Behind a wheelchair's backrest, a 20 mm aluminium tube with a 1.2 kg camera on top is held to a 3 mm sheet rack by two like clamps, 176 mm apart, and this is one of them; four are made a year. The tube's axis runs 14 mm off the rack, whose 5.5 mm holes lie 15 mm either side of it and take M5 screws from the backrest's side, and boxes on the rack leave at least 25 mm either side of the axis. Someone may shove the camera with 50 N, 600 mm above the upper clamp, and the tube's height must stay adjustable.

A shove of 50 N loads the upper clamp with 50 x 776 / 176 = 220 N. That is little, so a small solid block of 6061 does, milled and reamed.

The block is 44 mm wide, which leaves at least 3 mm to the boxes on either side, and 20 mm long. The bore is 20.2 mm, so drawn tube slides in and can be set for height. I prefer a plain bore to a split one because a single M6 set screw from the rear then fixes the tube, within reach of a key while everything else stays mounted. About 8 mm of metal stands over the bore there, so a screw 8 mm long ends flush.

The two M5 threads are 11 mm deep and leave over 2 mm of wall to the bore. Through the 3 mm rack, a 12 mm screw gets 9 mm of grip. The rear corners are sloped and rounded, since people reach past them.

CAD program (CadQuery, mm):

```python
"""Mast clamp."""

import cadquery as cq

PITCH = {5: 0.8}
SLIP = 0.2
LEAD_IN = 0.5
MAST_D = 20
MAST_OFF = 14
CLAMP_SCREWS = (-15, 15)

CLAMP_TAP = 11
MAST_CLAMP, MAST_CLAMP_L = ((-22, 0), (22, 0), (22, 22), (10, 32), (-10, 32), (-22, 22)), 20

screws = [(x, 0) for x in CLAMP_SCREWS]

clamp = (
    cq.Workplane("XY")
    .polyline(MAST_CLAMP)
    .close()
    .extrude(MAST_CLAMP_L / 2, both=True)
    .edges("|Z and (not <Y)")
    .fillet(6)
    .edges("|Z and <Y")
    .fillet(1)
)

# Mast bore, with a lead-in at both mouths
clamp = (
    clamp.faces(">Z")
    .workplane(origin=(0, MAST_OFF, 0))
    .hole(MAST_D + SLIP)
    .edges(cq.selectors.RadiusNthSelector(-1))
    .chamfer(LEAD_IN)
)

# Blind tapped holes, drilled three pitches deeper
clamp = (
    clamp.copyWorkplane(cq.Workplane("XZ"))
    .pushPoints(screws)
    .circle(5 / 2)
    .cutBlind(-CLAMP_TAP)
    .pushPoints(screws)
    .circle((5 - PITCH[5]) / 2)
    .cutBlind(-(CLAMP_TAP + 3 * PITCH[5]))
)

# Cross hole from the top into the mast bore
clamp = (
    clamp.copyWorkplane(cq.Workplane("XZ", origin=(0, MAST_CLAMP[3][1], 0)))
    .circle(6 / 2)
    .cutBlind(14)
)

result = clamp
```
